Through a window in the breaker's front the operator must see whether the closing springs are charged. A steel lever swings up by 9.7 degrees when they are. Design the indicator that it carries, with one field for each state; 1,000 a year, flame-retardant.

Datum: the lever's pivot axis, which runs left to right, and the lever's right-hand face. The lever is 4 mm thick and has two M4 threads, 130 mm forward and 29 mm down, and 126 mm forward and 43 mm down. Its front corner is 141 mm from the pivot. The window's middle lies 36.5 mm below the pivot. It is 22 mm high and reaches from 5.5 mm left to 31.5 mm right of the lever's face. The window's rim stands 159.5 mm forward of the pivot, the cover's back 149 mm. Each state must fill the whole window. The lever is moved by a light cam, so keep the weight down.

The indicator swings, so its face is part of a drum about the pivot: it then keeps its distance from the cover. I take a radius of 148 mm, 1 mm inside the cover. In 9.7 degrees the face moves 148 x 0.169 = 25 mm, more than the 22 mm window, so, seen straight on, one field can fully replace the other. The drum spans 23 degrees, about 59 mm, and covers the window at both ends of the swing. The upper 33 mm, measured along the face, show "discharged", the lower 26 mm "charged". The moulding comes out blank, so I have both fields pad-printed on it: "discharged" in black on white, "charged" in black on yellow. The words are 4 mm high, with their middles 20 and 45 mm below the drum's upper edge, where the window shows them whole both from straight ahead and from above.

Seen from above, a border halfway down the drum misses the need. The window's rim stands 20 mm before it, and it lies only 1.9 mm below the window. From 20 degrees above, the line of sight drops 20 x 0.364 = 7.3 mm on its way, so the lowest 5.4 mm of the window show "charged" while the springs are discharged. A lower border alone doesn't cure that: with it at 33 mm, the top 2.9 mm of the 22 mm window show "discharged" while the springs are charged. So I ask the fascia's designer to bring the window down to 14 mm high about the same middle; this flag and that window must go in together. Discharged, the border then lies 9.0 mm below the window and 21.1 mm behind its rim, where the line of sight has dropped 21.1 x 0.364 = 7.7 mm. Charged, the border lies 1.1 mm above the window, and the drum's lower edge 10.3 mm below it. Each state then fills the window from straight ahead to 20 degrees above. The print has no shape in the model below, only a note of the border.

It is 51 mm wide, from 8 mm left to 43 mm right of the lever's face, so no edge shows. The wall is 2.4 mm thick at the lever's face, which leaves 4.6 mm to the lever's front corner. Its draft of 0.6 degrees a side thins it to 1.5 mm at the right-hand edge.

A 2 mm web lies on the lever and takes the two M4 screws. I mould it in V0 ABS, light and stiff enough. The mould opens along the pivot's direction, and the drum tapers away from the web on both sides, so no slide is needed.

The part in build123d (millimetres):

```python
"""Charge flag. Discharged above, charged below.

Drawn in its place in the breaker, springs discharged: x runs to the right, y to the rear, z up.
The pivot lies at y = 152, z = 447, and the lever's right-hand face at x = 98.5.
"""

from math import cos, radians, sin
from build123d import *

CHARGE_FLAG_X = 111.5
FLAG_PIVOT = (152, 447)
FLAG_LEVER_X = 94.5
FLAG_LEVER_T = 4
CUT = Mode.SUBTRACT
WAYS = {"x": (1, 0, 0), "y": (0, 1, 0), "z": (0, 0, 1), "-x": (-1, 0, 0), "-y": (0, -1, 0), "-z": (0, 0, -1)}
ORIGIN = (0, 0)


def polar(centre, radius, angle):
    return centre[0] + radius * cos(radians(angle)), centre[1] + radius * sin(radians(angle))


def across(axis, at=0):
    """The sketch plane across an axis. Its coordinates are (y, z), (x, z) or (x, y)."""
    return {"x": Plane.YZ.offset(at), "y": Plane.XZ.offset(-at), "z": Plane.XY.offset(at)}[axis]


def outline(corners):
    """A polygon. A third number rounds its corner."""
    with BuildSketch() as sketch:
        ordered = corners if sum(a[0] * b[1] - a[1] * b[0] for a, b in zip(corners, [*corners[1:], corners[0]])) > 0 else corners[::-1]
        Polygon(*[corner[:2] for corner in ordered], align=None)
        for u, v, *radius in corners:
            if radius and radius[0]:
                fillet(sketch.vertices().sort_by_distance((u, v, 0))[0], radius[0])
    return sketch.sketch


def pad(axis, section, start, end, mode=Mode.ADD):
    """Extrudes a sketch, or the polygon of a list of corners, along an axis."""
    sketch = outline(section) if isinstance(section, list) else section
    extrude(across(axis, min(start, end)) * sketch, abs(end - start), dir=WAYS[axis], mode=mode)


def drafted(axis, section, start, end, angle=1, mode=Mode.ADD):
    """A pad of a moulding, which narrows from start to end."""
    sketch, pull = across(axis, start) * (outline(section) if isinstance(section, list) else section), Vector(WAYS[axis]) * (end - start)
    prism = Solid.extrude(sketch.face(), pull)
    walls = prism.faces().filter_by(lambda face: abs(face.normal_at().dot(pull)) < 0.01)
    add(prism.draft(walls, Plane(sketch.center(), z_dir=pull), angle), mode=mode)


def boss(axis, diameter, start, end, centres=(ORIGIN,), mode=Mode.ADD):
    with BuildSketch() as circles:
        with Locations(*centres):
            Circle(diameter / 2)
    pad(axis, circles.sketch, start, end, mode)


def drill(axis, diameter, start, end, centres=(ORIGIN,)):
    boss(axis, diameter, start, end, centres, CUT)


def sector(inner, outer, start, end, centre=ORIGIN):
    with BuildSketch() as sketch:
        with BuildLine():
            for radius in (inner, outer):
                CenterArc(centre, radius, start, end - start)
            for angle in (start, end):
                Line(polar(centre, inner, angle), polar(centre, outer, angle))
        make_face()
    return sketch.sketch


FLAG_SCREWS, CHARGE_FLAG_R, FLAG_WEB_X = [(22, 418), (26, 404)], 148, FLAG_LEVER_X + FLAG_LEVER_T

r, web = CHARGE_FLAG_R, FLAG_WEB_X
# Both fields are printed on the drum; their border runs 33 below its upper edge, measured along the face
with BuildPart() as flag:
    for edge in (CHARGE_FLAG_X - 21, CHARGE_FLAG_X + 30):
        drafted("x", sector(r - 2.4, r, 188, 211, FLAG_PIVOT), web, edge, 0.6)
    pad("x", [polar(FLAG_PIVOT, r - 1, 190), polar(FLAG_PIVOT, r - 1, 202), (35, 397, 2), (35, 412, 4), (27, 425, 3)], web, web + 2)
    drill("x", 4.5, web, web + 2, FLAG_SCREWS)

result = flag.part
```
